Design the rod of a hydraulic actuator that pushes with up to 33 kN and pulls with up to 23 kN at 210 bar, and whose end pins stand 938 mm apart at full stroke. With the piston's seating face as datum, the load's 14 mm pin lies 452 mm out, in a fork 26 mm wide inside; on the other side the piston offers an 18 mm sealing bore, 10 mm deep, then an M16x1.5 thread to 36 mm. Between them the rod slides 400 mm through a wear band, lip seal and wiper for 25 mm, which are slid on from the piston's end, and it comes out into mud and water jets at -20 to +60 °C, in 3,000 actuators a year.

Buckling decides the diameter. Taking the whole 938 mm as 25 mm rod gives π² × 206,000 × 19,175 / 938² = 44 kN, above the 33 kN push. By the same sum a 20 mm rod bears 18 kN. The fork would admit little more than 25 mm.

I turn C45 between centres, drill the pin hole, grind, and hard chrome against mud and seal wear. The ground size is 24.93 mm, so that 0.025 mm of chrome a side brings it to 24.98.

The pin hole sits 14 mm from the tip. Beside it 158 mm² remains, and the pull gives 23,100 / 158 = 146 MPa. The M16 thread's root has much the same area.

The push passes through a shoulder at the datum. Beyond it a 17.97 mm land centres the piston and carries an O-ring that closes the leak path along the thread. Everything past the shoulder is thinner than the rod, and a chamfer 1.5 mm long there opens the seals as they slide on.

The part in FreeCAD (millimetres):

```python
"""Rod."""

import FreeCAD as App
import Part
from FreeCAD import Vector

STROKE = 400
HEAD_AT = -317
TIP_AT = -404
ROD_D = 25
CHROME = 0.025
ROD_GROUND = ROD_D - 2 * CHROME - 0.02  # f7 once it is plated
PIN_D, PIN_EDGE = 14, 14
HEAD_SOCKET = 21
LAND_D, LAND_L, LAND_GROOVE = 18, 10, (15.6, 4, 2)
ROD_THREAD = 16
ROD_END_L = 34
PISTON_AT = HEAD_AT - HEAD_SOCKET + STROKE
ROD_L = PISTON_AT - TIP_AT
PLAY = 0.03  # of a running fit
X = Vector(1, 0, 0)


def turn(*profile):
    """Revolves (diameter, z) points about z."""
    points = [Vector(d / 2, 0, z) for d, z in profile]
    section = Part.Face(Part.makePolygon(points + points[:1]))
    return section.revolve(Vector(0, 0, 0), Vector(0, 0, 1), 360)


def solid(*profile):
    """The same, closed to the axis."""
    return turn((0, profile[0][1]), *profile, (0, profile[-1][1]))


def ring(d0, d1, z, width):
    return turn((d0, z), (d1, z), (d1, z + width), (d0, z + width))


def groove(sizes, surface):
    root, start, width = sizes
    return ring(root, surface, start, width)


ROD_OUTSIDE = [(ROD_D - 4, -ROD_L), (ROD_GROUND, 2 - ROD_L), (ROD_GROUND, -1.5), (ROD_D - 1.6, 0), (LAND_D - PLAY, 0), (LAND_D - PLAY, LAND_L - 1.5),
               (ROD_THREAD, LAND_L - 0.5), (ROD_THREAD, ROD_END_L - 1), (ROD_THREAD - 2, ROD_END_L)]

part = solid(*ROD_OUTSIDE)
part = part.cut(groove(LAND_GROOVE, LAND_D))
part = part.cut(Part.makeCylinder(PIN_D / 2, 2 * ROD_D, Vector(-ROD_D, 0, PIN_EDGE - ROD_L), X))

result = part.removeSplitter()
Part.show(result)
```
